Four of these join a robot's curved bumper rail to the base plate above it. Two stand at the rail's ends and also hold a plastic cover; two stand near the nose caster.

Datum: the underside of the base plate, and the vertical face on which the cover bears.

- Rail: top face 129 mm down, lug 38 mm wide, with two 5.5 mm holes 26 mm inboard of the cover face and 10 mm either side of the middle.
- Cover: M5 screws from outside, on the middle line, 32 and 87 mm down.
- The caster leaves 15 mm of room inboard of the rail holes.
- Driving into a wall puts 670 N on the rail. The two end brackets take it, 335 N each, parallel to the cover face.
- Wet floor, knocks.
- 4,000 a year; one version for all four places.

An upright from the base and a foot on the rail make an L, so I cut and bend it from 5 mm S235. The upright's edge is welded under the base plate. At 5 mm the sheet takes M5 threads directly, so no nuts have to be held behind the cover or above the rail.

The strip is 38 mm wide, like the rail's lug. That width faces the collision load: 335 N on a lever of about 133 mm gives 44.6 N·m, and 5 × 38² / 6 = 1,203 mm³ brings the stress to 37 MPa. Across its thin direction the same load would give about 280 MPa and bend it, so the two end brackets must stand with their width along the direction of travel.

The foot ends 10 mm past the rail holes, clear of the caster. The inside bend radius is 5 mm, equal to the thickness. All four carry the cover's threads, although only two use them; one part number is worth four spare holes. Bare S235 would rust over a wet floor, so the brackets are painted with the base plate after welding, with their threads plugged.

CAD program (FreeCAD, mm):

```python
"""Band bracket. Carries the bumper rail and, at the rail's ends, the plastic cover (the band).

Drawn as at the rail's right end: z = 0 is the floor, x = 0 the robot's middle, y = 0 the bracket's middle.
The underside of the base plate lies at z = 194, and the face for the cover at x = 218.
"""

import math
import FreeCAD as App
import Part
from FreeCAD import Vector

BELT_Z = 204
BAND_SCREWS, BAND_RIB_X = ((326, 162), (326, 107)), 218
BUMPER_Z = 61
RAIL_T = 8
BRACKET_Y = 326
BRACKET_L = 38
BRACKET_T = 5
BRACKET_TOE = 182
RAIL_SCREWS = ((192, -10), (192, 10))
BEND_R = 4
BASE_T = 10
BASE_Z = BELT_Z - BASE_T


def folded(toe, low, face, top, t, y):
    """The section of a bent sheet, at y: a foot from the toe to the face, then up to the top."""
    inner = max(BEND_R, t)
    outer = inner + t
    cx, cz = face - outer, low + outer  # the middle of the bend

    def bend(r):
        d = r * math.sqrt(0.5)
        return Part.Arc(Vector(cx, y, cz - r), Vector(cx + d, y, cz - d), Vector(cx + r, y, cz)).toShape()

    def line(a, b):
        return Part.LineSegment(Vector(a[0], y, a[1]), Vector(b[0], y, b[1])).toShape()

    return Part.Face(Part.Wire([
        line((toe, low), (cx, low)),
        bend(outer),
        line((face, cz), (face, top)),
        line((face, top), (face - t, top)),
        line((face - t, top), (face - t, cz)),
        bend(inner),
        line((cx, low + t), (toe, low + t)),
        line((toe, low + t), (toe, low)),
    ]))


low = BUMPER_Z + RAIL_T / 2
section = folded(BRACKET_TOE, low, BAND_RIB_X, BASE_Z, BRACKET_T, -BRACKET_L / 2)
bracket = section.extrude(Vector(0, BRACKET_L, 0))
holes = [Part.makeCylinder(5 / 2, BRACKET_T, Vector(x, y, low)) for x, y in RAIL_SCREWS]
holes += [
    Part.makeCylinder(5 / 2, BRACKET_T, Vector(BAND_RIB_X - BRACKET_T, y - BRACKET_Y, z), Vector(1, 0, 0))
    for y, z in BAND_SCREWS
]
bracket = bracket.cut(holes)

result = bracket
Part.show(result)
```
